- Carries a 1.2 kg safety laser scanner that hangs over the corner of a robot's chassis plate.
- Datum: the scanner's vertical axis, at the plate's top face.
- The scanner's flat back is 54 behind the axis. It has M5 threads at ±28 across, 27 and 63 up, and a cable plug 10 across in the middle, 45 up.
- The plate has M5 threads 80 behind the axis, ±25 across.
- The scan plane must be level, and must be adjustable when the scanner is fitted.
- Load: the scanner's weight, about 50 ahead of its back, and the shaking of door sills.
- Indoors, under a cover.
- Yearly need: 200.

An angle bracket is the shortest link between an upright back and a level plate. It is laser-cut from 3 mm mild steel, bent once and zinc plated.

Stiffness counts here, not strength. The scanner's 12 N, acting 50 mm out, bends the 80 mm wide sheet by about 0.001 rad, which shifts the beam by some 5 mm at 5 m. That tilt is constant, so shim foil under the foot takes it out together with the plate's own error.

The upright is 75 high and leaves 12 mm from the outer screws' centres to its edges. A 16 mm hole in its middle passes the plug. The foot runs 40 back, which puts its screws 26 behind the scanner's back, where a key reaches them from above. All screw holes are 5.5 for M5.

CAD program (FreeCAD, mm):

```python
"""Scanner seat. The scan plane is levelled with shim foil under the foot."""

import math

import FreeCAD as App
import Part
from FreeCAD import Vector

SIDES = (1, -1)  # left, right
CLEAR = {3: 3.4, 4: 4.5, 5: 5.5, 6: 6.6, 8: 9, 10: 11, 12: 13}  # clearance holes by thread


def grid(dx, dy, x=0, y=0):
    """The corners of a rectangle dx by dy about x, y."""
    return [(x + i * dx / 2, y + j * dy / 2) for j in SIDES for i in SIDES]


SHEET = 3
SCANNER_BACK = 54
SCANNER_PLUG_Z, SEAT_W, SEAT_H, SEAT_FOOT = 45, 80, 75, 40
SCANNER_SCREWS = grid(56, 36, y=SCANNER_PLUG_Z)
SEAT_SCREWS = [(-SCANNER_BACK - 26, side * 25) for side in SIDES]


def angle_bracket(face, foot, high, width):
    """An upright whose face looks along +X at x = face, on a foot that runs back from it."""
    inside, outside = SHEET, 2 * SHEET  # bend radii
    x, z = face - outside, outside  # centre of the bend

    def point(px, pz):
        return Vector(px, -width / 2, pz)

    def bend(radius):
        d = radius * math.sqrt(0.5)
        return Part.Arc(point(x, z - radius), point(x + d, z - d), point(x + radius, z)).toShape()

    back = face - foot
    section = Part.Wire([
        Part.makeLine(point(back, 0), point(x, 0)),
        bend(outside),
        Part.makeLine(point(face, z), point(face, high)),
        Part.makeLine(point(face, high), point(face - SHEET, high)),
        Part.makeLine(point(face - SHEET, high), point(face - SHEET, z)),
        bend(inside),
        Part.makeLine(point(x, SHEET), point(back, SHEET)),
        Part.makeLine(point(back, SHEET), point(back, 0)),
    ])
    return Part.Face(section).extrude(Vector(0, width, 0))


seat = angle_bracket(-SCANNER_BACK, SEAT_FOOT, SEAT_H, SEAT_W)

holes = [Part.makeCylinder(CLEAR[5] / 2, SHEET, Vector(x, y, 0)) for x, y in SEAT_SCREWS]
holes += [
    Part.makeCylinder(d / 2, SHEET, Vector(-SCANNER_BACK - SHEET, y, z), Vector(1, 0, 0))
    for d, points in ((CLEAR[5], SCANNER_SCREWS), (16, [(0, SCANNER_PLUG_Z)]))
    for y, z in points
]

result = seat.cut(holes)
Part.show(result)
```
